- A robot's turret swings 340 degrees. Seven lines reach it through a still tube, then a flat spiral that winds and unwinds. This part stands on the tube and holds the spiral's inner end.
- Datum: the tube's top end, z = 0, on the axis. Tube 27 mm outside, 23 inside.
- Round the tube, a turning floor with a 38 mm hole ends at z = -4.7; a spinning shaft's end lies at z = -15.
- A turning tray, bore 90, has its top face at z = 7; the spiral must slide level from part to tray.
- The lines are stacked upright, from below: 3, 4, 4, 4, 4, 5 and 5 mm. Between this part's grip and the tray's, they are bonded edge to edge into one band. The stack starts at radius 37.5, at 90 degrees, and winds outward anticlockwise.
- Motors sweep past at z = 47.
- Light cable pull; clean, dry air. 120 a year.

Lines must turn from vertical to flat without a sharp edge, leave sideways, and be gripped one by one. That asks for a funnel, a window and a stepped slot in one piece. Printing in PA12 makes them together, with no tool to pay for at 120 a year.

A socket 13 mm long, bored 27.2, is bonded over the tube. Its 33 mm neck runs in the 38 mm hole with 2.5 mm all round. Above, the passage flares from 23 to 40 mm.

An 88 mm flange lies level with the tray, 1 mm inside its bore. On it stands a 3 mm wall, 70 mm across, which backs the 5 mm lines at radius 35. A window from 0 to 68 degrees lets them out.

The grip at 90 degrees is 31 mm high for the 29 mm stack. Its slot widens upward, so each line drops in from above, and is 0.4 mm narrower than the line it holds.

CAD program (build123d, mm):

```python
"""Cable spool. Stands still on the tube, whose top end lies at z = 433 here; the lines leave it by the window, and its grip holds the spiral's inner end."""

import math
from build123d import *

def polar(r, angles, centre=(0, 0)):
    return [(centre[0] + r * math.cos(math.radians(a)), centre[1] + r * math.sin(math.radians(a))) for a in angles]


def pair(size, middle=0):
    return middle - size, middle + size


T_LINER, T_LINER_Z = (27, 23), (333, 433)  # the still tube: outside and bore; heights of its ends
TRAY_Z = 440
TRAY_T = 2.5
TRAY_D = (90, 153.6)
SPOOL_D, SPOOL_WALL, SPOOL_WINDOW, SPIRAL_H = 70, 3, (0, 68), 31  # the window's angles
SPIRAL_R = (37.5, 72.7)
SPIRAL_START = 90
GRIP_L = 8
LOOP_CABLES = (4, 4, 5, 5, 5, 4, 4, 4, 3)  # two vacuum tubes, three motor cables, three encoder cables, protective earth
BUNDLE = dict(zip((8, 0, 1, 6, 7, 3, 4), [*polar(7, (20, 320, 260, 80, 140)), (0, 0), *polar(7, [200])]))  # where the turret's seven lie in the tube; the spiral stacks them in this order
CABLE_GRIP = 0.4  # the slot is so much narrower than each line
UP = (0, 0, 1)


def level(z):
    return Plane.XY.offset(z)


def cut(sketch, low, high):
    extrude(level(low) * sketch, high - low, dir=UP, mode=Mode.SUBTRACT)


def pad(sketch, low, high):
    extrude(level(low) * sketch, high - low, dir=UP)


def box(x0, x1, y0, y1, r=0):
    with BuildSketch() as sketch:
        with Locations(((x0 + x1) / 2, (y0 + y1) / 2)):
            RectangleRounded(abs(x1 - x0), abs(y1 - y0), r) if r else Rectangle(abs(x1 - x0), abs(y1 - y0))
    return sketch.sketch


def outline(corners, r=0):
    """A polygon; a corner is (x, y), rounded by r, or (x, y, its own radius)."""
    with BuildSketch() as sketch:
        with BuildLine():
            Polyline(*[c[:2] for c in corners], close=True)
        make_face()
        for x, y, *own in corners:
            if radius := own[0] if own else r:
                fillet(sketch.vertices().sort_by_distance((x, y, 0))[0], radius)
    return sketch.sketch


def section(corners):
    """Half the section of a turned piece: corners are (diameter, z) or (diameter, z, chamfer)."""
    points = []
    for k, (d, z, *edge) in enumerate(corners):
        here = Vector(d / 2, z)
        near = [Vector(c[0] / 2, c[1]) for c in (corners[k - 1], corners[(k + 1) % len(corners)])]
        points += [here + (n - here).normalized() * edge[0] for n in near] if edge else [here]
    return Plane.XZ * outline([(p.X, p.Y) for p in points])


def stack_height(k):
    """Of a line's middle in the spiral."""
    order = list(BUNDLE)
    return TRAY_Z + sum(LOOP_CABLES[n] for n in order[:order.index(k)]) + LOOP_CABLES[k] / 2


def grip_slit(turn, r):
    """Open upward and stepped: it squeezes each line of the stack as the spiral passes at that angle and radius."""
    for k in BUNDLE:
        d = LOOP_CABLES[k]
        cut(Rot(0, 0, turn) * box(*pair((d - CABLE_GRIP) / 2, r), *pair(GRIP_L / 2)), stack_height(k) - d / 2, TRAY_Z + SPIRAL_H)


(outside, bore), end, top = T_LINER, T_LINER_Z[1], TRAY_Z + SPIRAL_H
neck, flange, inside = outside + 2 * SPOOL_WALL, TRAY_D[0] - 2, SPOOL_D - 2 * SPOOL_WALL
with BuildPart() as part:
    revolve(section([(outside + 0.2, end - 13, 0.5), (neck, end - 13), (neck, end), (46, TRAY_Z - TRAY_T), (flange, TRAY_Z - TRAY_T), (flange, TRAY_Z), (SPOOL_D, TRAY_Z), (SPOOL_D, top), (inside, top),
                     (inside, TRAY_Z), (40, TRAY_Z), (bore, end + 1.5), (bore, end), (outside + 0.2, end)]), Axis.Z)
    cut(outline([(0, 0), *polar(SPOOL_D, SPOOL_WINDOW)]), TRAY_Z, top)
    pad(Rot(0, 0, SPIRAL_START) * box(inside / 2 + 1, SPIRAL_R[0] + 5, *pair(GRIP_L / 2), 1), TRAY_Z, top)
    grip_slit(SPIRAL_START, SPIRAL_R[0])

result = part.part
```
